In a key lock on a circuit breaker's frame floor, this part carries a slide and joins it to that floor and the lock's steel tray; 1,500 are needed a year for dry cabinets. With x right and y rearwards from the tray's front left corner and z up from the floor, which may be tapped, the slide (32.5 × 114.5 mm) starts at x = −89.8, y = 136.5 and travels 60 mm back on 10 mm rollers at y = 146.5 and 224.5, z = 21.5, pushed with 25 N and returning to a stud at y = 131.5. The tray's underside is at z = 16 and ends at y = 294; a blade dips below it at x = 27 to 30 behind y = 229, a link runs at x = 45 to 49, a spring pulls with 11 N at (38.8, 158, 7.5), and a 6 mm rod at y = 300, z = 22.5 needs a bearing left of x = 14, where the rocker's web, turning at 13.7 mm radius, must be held down.

Slide, tray, rod and spring all need fixed places relative to each other, so one sheet holds them: 2.5 mm S235, laser-cut and bent, zinc-plated after spot-welding to the tray.

- **Slide:** the left upright has two slots 10.8 mm high, with 7.2 mm of steel between them, and a 6 mm seat for the stud. The floor is 203.5 mm long, because the slide's rear end reaches 203 mm.
- **Tray:** a strap crosses the floor and cranks up to z = 16. Its weld lap stops at y = 224 and x = 44, clear of blade and link.
- **Rod:** the crank's upright runs on behind the tray and rises there as a lug with a 6.2 mm hole. A hook beside it passes 0.4 mm outside the rocker's web.
- **Spring:** a narrow tab turns down from the lap, with a 3 mm hole.
- **Screws:** one 6.6 mm hole lies 17.5 mm ahead of the slide, the other on the strap, so no head is in its way.

A rear ear has a 6 mm hole in line with the rod, but the rod ends at x = −43, 7.5 mm short of it. Nothing else in the lock uses the ear, so it can be left out.

The model, in build123d:

```python
"""Base, drawn from its own lower left front corner, which is x = -92.5, y = 108, z = 0 in the brief.

Places whose names end in _AT count x and y as the brief does, but z from 12 mm below the floor.
"""

from math import cos, hypot, radians, sin
from build123d import *

SHEET = 2.5
BEND = 2 * SHEET
CORNER = 5
RELIEF = 3
PLAY = 0.2
END_PLAY = 0.4
BORE, PIN, PRESS = 6, 5.8, 6.04  # hole, running pin, press seat
SMALL_PIN = 4.3
STUD_PRESS = 5.04
CLIP, SMALL_CLIP = (4, 9, 0.7), (3.2, 7, 0.6)  # DIN 6799 groove, outside, thickness
GROOVE, SMALL_GROOVE = [(d, t + 0.05) for d, _, t in (CLIP, SMALL_CLIP)]
FIXING = 6.6
TRAY_Z = 28
FRONT_Y, REAR_Y, ROD_Y, SHAFT_H = 16, 278, 300, 6.5
ROD_HOLE = 6.2
LEVER_X = 53
SWING = 60
DROP = 16
CRANK = 16.5
LINK_T = 4
WEB_Y1 = 6.5
WEB_H = 12
BASE_X, BASE_Y = -92.5, 108
BASE_W, BASE_L, BASE_H, FLANGE_L, HEEL_X = 30, 203.5, 35, 187, 8.5
STRAP_Y0, STRAP_Y1 = 105, 150
BASE_EAR_X, BASE_EAR_Y = 42, 176.5
PIN_H, TRACK, TRAVEL = 21.5, 10.8, 60  # the slide's two slots
FLARE_X, RISER_X, LAP_Y0, LAP_Y1 = 65, 103.5, 75, 116  # the strap's flared, cranked end takes two spot welds
ANCHOR_Y, ANCHOR_W, ANCHOR_H, ANCHOR_HOLE = 50, 10, 7.5, 3  # the locking spring's tab
LUG_R, KEEPER = 5.5, [(14, -17.5), (21, -7), (21, 8), (16, 15), (7, 17.5)]  # the rod's second bearing, and a hook that keeps the rocker's web down
BASE_HOLES = [(11, 11), (74.5, 122)]  # for M6 button heads, ISO 7380, outside the slide's way
SLIDE_Y = 136.5
PIVOT_Y, GUIDE_Y = 10, 88
BAR_FOOT = SHEET - PIN_H
SMALL_TIP = (SMALL_PIN, 1.2)
HOOK_SEAT = (4, 1.5)
STOP_STUD = [(10, 6), (PRESS, SHEET + PLAY), GROOVE, (PIN, 7.3), HOOK_SEAT, (PIN, 6.2)]
LINK_PIN = [(STUD_PRESS, 2 * SHEET), (SMALL_PIN, LINK_T + END_PLAY), SMALL_GROOVE, SMALL_TIP]
POST = [(5.5, 5.5), HOOK_SEAT, (7, 1.5)]
X, Y, Z = Vector(1, 0, 0), Vector(0, 1, 0), Vector(0, 0, 1)


def reach(steps, count=None):
    """Length of the first steps of a turned piece."""
    return sum(length for _, length in steps[:count])


def swung(point, angle):
    """A point (y, z) turned about the x axis."""
    c, s = cos(radians(angle)), sin(radians(angle))
    return point[0] * c - point[1] * s, point[0] * s + point[1] * c


BASE_AT = Vector(BASE_X, BASE_Y, TRAY_Z - DROP)
FRONT_AT, REAR_AT, ROD_AT = [Vector(0, y, TRAY_Z + SHAFT_H) for y in (FRONT_Y, REAR_Y, ROD_Y)]
SLIDE_AT = Vector(BASE_X + SHEET + PLAY, SLIDE_Y, BASE_AT.Z + SHEET)
PIVOT_AT, GUIDE_AT = [SLIDE_AT + (0, y, -BAR_FOOT) for y in (PIVOT_Y, GUIDE_Y)]
STOP_AT = Vector(BASE_X, SLIDE_Y - STOP_STUD[0][0] / 2, PIVOT_AT.Z)
CRANK_END = swung((0, -CRANK), -SWING / 2)
CAM_AT, CRANK_AT = [at + (LEVER_X + SHEET / 2, *CRANK_END) for at in (FRONT_AT, REAR_AT)]
LINK_AT = CAM_AT - X * (reach(LINK_PIN, 1) + (LINK_T + END_PLAY) / 2)
BAR_HOOK, LINK_HOOK = [reach(POST, 1) + (HOOK_SEAT[1] + t) / 2 for t in (SHEET, LINK_T)]
ANCHOR_AT = Vector(LINK_AT.X - LINK_HOOK, BASE_Y + ANCHOR_Y, BASE_AT.Z + ANCHOR_H)


def bend(corner, run, leg_a, leg_b, t=SHEET):
    """A square bend: its sharp outside corner starts at corner and follows run; the legs point away from it."""
    with BuildPart() as quarter:
        with BuildSketch(Plane(Vector(corner) + (leg_a + leg_b) * 2 * t, -leg_a, leg_a.cross(leg_b))):
            Circle(2 * t)
            Circle(t, mode=Mode.SUBTRACT)
            Rectangle(2 * t, 2 * t, align=Align.MIN, mode=Mode.INTERSECT)
        extrude(amount=run.length, dir=run.normalized())
    return quarter.part


def between(u0, u1, v0, v1, mode=Mode.ADD):
    """Sketches a rectangle by its four sides."""
    Polygon((u0, v0), (u1, v0), (u1, v1), (u0, v1), align=None, mode=mode)


rod, stop, anchor = ROD_AT - BASE_AT, STOP_AT - BASE_AT, ANCHOR_AT - BASE_AT
tab_x0, tab_x1 = anchor.X - ANCHOR_W / 2, anchor.X + ANCHOR_W / 2
with BuildPart() as base:
    with BuildSketch():
        between(BEND, BASE_W, 0, FLANGE_L)
        between(HEEL_X, BASE_EAR_X - BEND, BASE_EAR_Y, BASE_L)
        Polygon((BASE_W, STRAP_Y0), (FLARE_X, STRAP_Y0), (RISER_X - 2 * BEND, LAP_Y0), (RISER_X - SHEET, LAP_Y0),
                (RISER_X - SHEET, STRAP_Y1), (BASE_W, STRAP_Y1), align=None)
        with Locations(BASE_HOLES):
            Circle(FIXING / 2, mode=Mode.SUBTRACT)
    with BuildSketch(Plane.YZ) as flange:
        between(0, FLANGE_L, BEND, BASE_H)
        chamfer(flange.vertices().group_by(Axis.Y)[-1], CORNER)
        with Locations([(at.Y - BASE_Y + TRAVEL / 2, PIN_H) for at in (PIVOT_AT, GUIDE_AT)]):
            SlotOverall(TRAVEL + TRACK, TRACK, mode=Mode.SUBTRACT)
        with Locations((stop.Y, PIN_H)):
            Circle(BORE / 2, mode=Mode.SUBTRACT)
    with BuildSketch(Plane.YZ.offset(BASE_EAR_X - SHEET)) as ear:
        between(BASE_EAR_Y, BASE_L, BEND, BASE_H)
        chamfer(ear.vertices().group_by(Axis.Y)[-1], CORNER)
        with Locations((rod.Y, rod.Z)):
            Circle(BORE / 2, mode=Mode.SUBTRACT)
    with BuildSketch(Plane.YZ.offset(RISER_X)):
        with Locations((rod.Y, rod.Z)):
            Polygon((0, 0), *KEEPER, align=None)
            Circle(hypot(WEB_Y1, WEB_H) + END_PLAY, mode=Mode.SUBTRACT)
        between(LAP_Y0, rod.Y, BEND, DROP - BEND)
        between(LAP_Y1 + RELIEF, rod.Y + KEEPER[0][0], BEND, DROP)
        between(rod.Y - LUG_R, rod.Y + LUG_R, BEND, rod.Z + LUG_R)
        with Locations((rod.Y, rod.Z)):
            Circle(ROD_HOLE / 2, mode=Mode.SUBTRACT)
    with BuildSketch(Plane.XY.offset(DROP - SHEET)):
        between(RISER_X + BEND, tab_x1, LAP_Y0, LAP_Y1)
        between(tab_x0, tab_x1, ANCHOR_Y + BEND, LAP_Y0)
    with BuildSketch(Plane.XZ.offset(-ANCHOR_Y - SHEET)):
        between(tab_x0, tab_x1, ANCHOR_H - ANCHOR_HOLE / 2 - SHEET, DROP - BEND)
        with Locations((anchor.X, ANCHOR_H)):
            Circle(ANCHOR_HOLE / 2, mode=Mode.SUBTRACT)
    extrude(amount=SHEET)
    add(bend((0, 0, 0), Y * FLANGE_L, X, Z))
    add(bend((BASE_EAR_X, BASE_EAR_Y, 0), Y * (BASE_L - BASE_EAR_Y), -X, Z))
    add(bend((RISER_X + SHEET, LAP_Y0, 0), Y * (STRAP_Y1 - LAP_Y0), -X, Z))
    add(bend((RISER_X, LAP_Y0, DROP), Y * (LAP_Y1 - LAP_Y0), X, -Z))
    add(bend((tab_x0, ANCHOR_Y, DROP), X * ANCHOR_W, Y, -Z))

result = base.part
```
